In a robot joint with a strain wave reducer, the output bearing and the reducer's toothed outer ring must sit on one axis, a fixed distance apart. The reducer's flexible cup turns in the space between them. This part makes that space. The bearing's end face is the datum.

- Bearing: outer ring Ø165 mm, free as a centring edge for the last 3 mm before its end face.
- Toothed ring: Ø170 mm, its face 26 mm from the datum, with a centring spigot Ø132.96 mm that reaches 2 mm back toward the bearing.
- The flexible cup is Ø127 mm and must not touch.
- Twelve M8 screws, evenly spaced, and three M6 screws, 9° on from every fourth of them, pass lengthwise on a 150 mm circle.
- The joint's peak torque, 1,500 N·m, passes through the clamped faces.
- The surrounding casting has a bore of 173 mm.
- Grease inside. Two per robot, 600 a year.

Everything here is concentric, so the part is a turned ring. Its bore of 133 mm takes the toothed ring's spigot with 0.04 mm of play and leaves 3 mm all round the flexible cup. At the other end a lip, 3 mm long and 165.04 mm inside, reaches over the bearing. Bearing and reducer are thus centred on each other through one piece.

The body is 26 mm thick between its two faces and 170 mm outside, like the toothed ring, and passes the casting's bore.

At the screw circle the torque is 1,500 / 0.075 = 20 kN, carried by friction under twelve M8 screws. Their 9 mm holes leave 4 mm of wall to the bore and 5.5 mm to the outside. The three 6.6 mm holes are for the screws that hold the drive together on the bench. Aluminium 6061-T6 saves mass in a moving arm. The ring is turned in two chuckings, drilled and anodised.

CAD program (build123d, mm):

```python
"""Shoulder cup housing."""

from math import cos, radians, sin
from types import SimpleNamespace as Sizes
from build123d import *

CLEAR = {3: 3.4, 4: 4.5, 5: 5.5, 6: 6.6, 8: 9, 10: 11, 12: 13.5}
PLAY = 0.04  # on the diameter of a spigot in a turned seat
JOINT_GAP = 1
REGISTER = 3  # depth of the centring recesses
GASKET = 0.8
LARGE = Sizes(name="Large", frame="Large", case=130, stator=115, stator_bore=87, rotor_bore=72, winding=6.5, bearing=(45, 58, 7), seat=43, tight=0.055, lead=8.5, notch=10,
              bore=32, tube=(30, 26), tube_bearing=(30, 37, 4), tube_seal=4, brake=(96, 16), brake_pcd=86, post_pcd=122.5, screw=4, post=21, ring=56, board=130, board_flat=52,
              plugs={"power rim": (36, -20), "bus rim": (42, 18), "power hub": (2, -36), "bus hub": (2, 27), "motor": (-53, 0), "brake": (-48, -31), "encoder": (-22, -52), "wrist outlet": (23, -44)},
              sockets={"power rim": "Large power", "power hub": "Large power", "motor": "Large motor", "wrist outlet": "Small power"})
HEAVY = Sizes(**vars(LARGE) | dict(frame="Shoulder", case=154, stator=140, stator_bore=108, rotor_bore=90, winding=7.5))
SMALL = Sizes(name="Small", frame="Small", case=82, stator=70, stator_bore=50, rotor_bore=40, winding=5, bearing=(30, 42, 7), seat=28, tight=0.045, lead=4.5, notch=6,
              bore=17, tube=(15, 13), tube_bearing=(15, 21, 4), tube_seal=3, brake=(64, 13), brake_pcd=56, post_pcd=76, screw=3, post=18, ring=38, board=82, board_flat=30,
              plugs={"power rim": (22, -14), "bus rim": (21, 15), "power hub": (1.8, -21), "bus hub": (2, 19), "motor": (-34, 0), "brake": (-29, -19), "encoder": (-8, -33), "tool": (9, -32)},
              sockets={"power rim": "Small power", "power hub": "Small power", "motor": "Small motor"})
FRONT_WALL = 11
REAR_PLATE = 3.5
REAR_SPIGOT = 2.5
BOARD = 1.6
BOARD_SPACER = 4
SHOULDER = Sizes(name="Shoulder", d=184, wall=5, front=100, back=125, branch=115, bulge=28, step=26, cap=26, edge=10, ribs=(6, 12, 6, 4, -5), cap_screw=4,
                 socket=(174, 22), radial=(12, 6, 12), drive=HEAVY, stack=35,
                 # strain wave set 50 and its crossed roller bearing
                 nose=14, bearing=(80, 124, 165, 22), pilot=165, cup=26, spline=(170, 22), teeth=127, cup_bore=133, pcd=150, screw=(8, 90, 8.5), cartridge=(6, 70, 11, 9), pin=(6, 16), flange=24,
                 hub=115, seal=(130, 10), out_pcd=97, out_screw=(12, 8, 45), washer=16, boss=(40, 8, 7.5), boss_pcd=60, boss_screw=(12, 35, 20), boss_pin=(8, 20, 68), way=70)
ELBOW = Sizes(name="Elbow", d=156, wall=5, front=86, back=112, branch=94, bulge=22, step=24, cap=24, edge=9, ribs=(6, 10, 5, 4, -5), cap_screw=4,
              socket=(146, 15), radial=(8, 5, 12), drive=LARGE, stack=25,
              # strain wave set 40 and its crossed roller bearing
              nose=12, bearing=(64, 98, 135, 18), pilot=130, cup=20, spline=(135, 17), teeth=102, cup_bore=106, pcd=120, screw=(6, 70, 7), cartridge=(5, 60, 5.5, 15), pin=(6, 16), flange=18,
              hub=92, seal=(104, 8), out_pcd=79, out_screw=(12, 6, 40), washer=12, boss=(34, 8, 6.5), boss_pcd=50, boss_screw=(10, 30, 17), boss_pin=(6, 16, 54), way=56)
WRIST = Sizes(name="Wrist", d=96, wall=3.5, front=78, back=76, branch=61, bulge=16, step=14, cap=20, edge=5, ribs=(5, 6, 3, 2, 0), cap_screw=3,
              socket=(88, 12), radial=(8, 4, 10), drive=SMALL, stack=18,
              # strain wave set 25 and its crossed roller bearing
              nose=9, bearing=(40, 60, 85, 13), pilot=82, cup=17, spline=(85, 10), teeth=64, cup_bore=67, pcd=75, screw=(4, 50, 5), cartridge=(4, 45, 4.5, 15), pin=(4, 10), flange=14,
              hub=56, seal=(64, 6), out_pcd=49, out_screw=(8, 4, 25), boss=(20, 5, 4), boss_pcd=30, boss_screw=(6, 25, 10.5), boss_pin=(3, 12, 34), way=0)
BASE = Sizes(**vars(SHOULDER) | dict(drive=LARGE, stack=50))
SPLINE_SCREWS = 12
CARTRIDGE_SCREWS = 3
for j in (BASE, SHOULDER, ELBOW, WRIST):  # heights over the housing's mouth
    j.rim = j.front + j.back - j.cap - GASKET
    j.bearing_end = j.nose + j.bearing[3]
    j.boss_face = j.bearing_end - j.boss[1]
    j.motor = j.bearing_end + j.cup + j.spline[1]
    j.stack_start = FRONT_WALL + 1 + j.drive.winding  # this and the next are from the motor housing's face
    j.case_length = j.stack_start + j.stack + j.drive.winding + 0.5 + REAR_SPIGOT
    j.plate = j.motor + j.case_length
    j.ring = j.plate + REAR_PLATE + j.drive.brake[1] + 0.5
    j.reader = j.plate + REAR_PLATE + j.drive.post
    j.board = j.reader + BOARD + BOARD_SPACER
    j.proud = JOINT_GAP + (REGISTER if j.way else j.socket[1])  # of the output flange, beyond the mouth
X = Vector(1, 0, 0)
Z = Vector(0, 0, 1)


def frame(at, z, x=None):
    return Plane(Vector(at), x_dir=x, z_dir=z).location


def outline(points, plane=Plane.XY):
    """A sketch through corners (u, v), (u, v, radius) or (u, v, -chamfer)."""
    with BuildSketch() as sketch:
        area = sum(p[0] * q[1] - q[0] * p[1] for p, q in zip(points, points[1:] + points[:1]))
        Polygon(*[p[:2] for p in (points if area > 0 else points[::-1])], align=None)
        for u, v, size in (p for p in points if len(p) > 2 and p[2]):
            corner = sketch.vertices().sort_by_distance((u, v, 0))[0]
            fillet(corner, size) if size > 0 else chamfer(corner, -size)
    return plane * sketch.sketch


def section(points):
    """The half section of a round piece, through corners (diameter, z)."""
    return outline([(p[0] / 2, *p[1:]) for p in points], Plane.XZ)


def polar(r, angle):
    return r * cos(radians(angle)), r * sin(radians(angle))


def on_face(points, z, up=1):
    """Places on a face that looks up or down."""
    return [frame((x, y, z), Z * up, X) for x, y in points]


def on_circle(pcd, count, z, up=1, start=None):
    start = 180 / count if start is None else start
    return on_face([polar(pcd / 2, start + 360 * k / count) for k in range(count)], z, up)


def plain(places, d, depth, bore=None, sink=0, ream=False, through=True):
    """A pattern of drilled holes; bore is a counterbore's diameter and depth, sink a countersink's diameter."""
    return Sizes(places=places, d=d, depth=depth, thread=0, bore=bore, sink=sink, ream=ream, through=through)


def drill(*patterns):
    for h in patterns:
        lead, end = 1 if h.sink else 0.1, h.thread or h.depth
        top = [(h.bore[0], lead), (h.bore[0], -h.bore[1]), (h.d, -h.bore[1])] if h.bore else [(h.sink + 2 * lead, lead), (h.d, (h.d - h.sink) / 2)] if h.sink else [(h.d, lead)]
        core = [(h.d - h.pitch, -end), (h.d - h.pitch, -h.depth)] if h.depth > end else []
        tool = Solid.revolve(section([(0, lead), *top, (h.d, -end), *core, (0, -h.depth)]).face(), 360, Axis.Z)
        with Locations(*h.places):
            add(tool, mode=Mode.SUBTRACT)


def cup_housing_section(j):
    """Its lip sits on the output bearing's pilot, and its bore on the circular spline's."""
    lip = j.pilot + PLAY
    return section([(j.cup_bore, 0, -0.5), (lip, 0), (lip, -REGISTER, -0.3), (j.spline[0], -REGISTER, -0.3), (j.spline[0], j.cup, -0.5), (j.cup_bore, j.cup, -0.5)])


def cartridge_places(j, z, up=1):
    return on_circle(j.pcd, CARTRIDGE_SCREWS, z, up, j.cartridge[3])


def stack_holes(j, top, depth):
    """For the screws that hold the drive in its housing, and those that hold it together until then."""
    return [plain(on_circle(j.pcd, SPLINE_SCREWS, top, 1, 0), CLEAR[j.screw[0]], depth), plain(cartridge_places(j, top), CLEAR[j.cartridge[0]], depth)]


j = SHOULDER
half_section = cup_housing_section(j)
patterns = stack_holes(j, j.cup, j.cup)

with BuildPart() as piece:
    revolve(half_section, Axis.Z)
    drill(*patterns)

result = piece.part
```
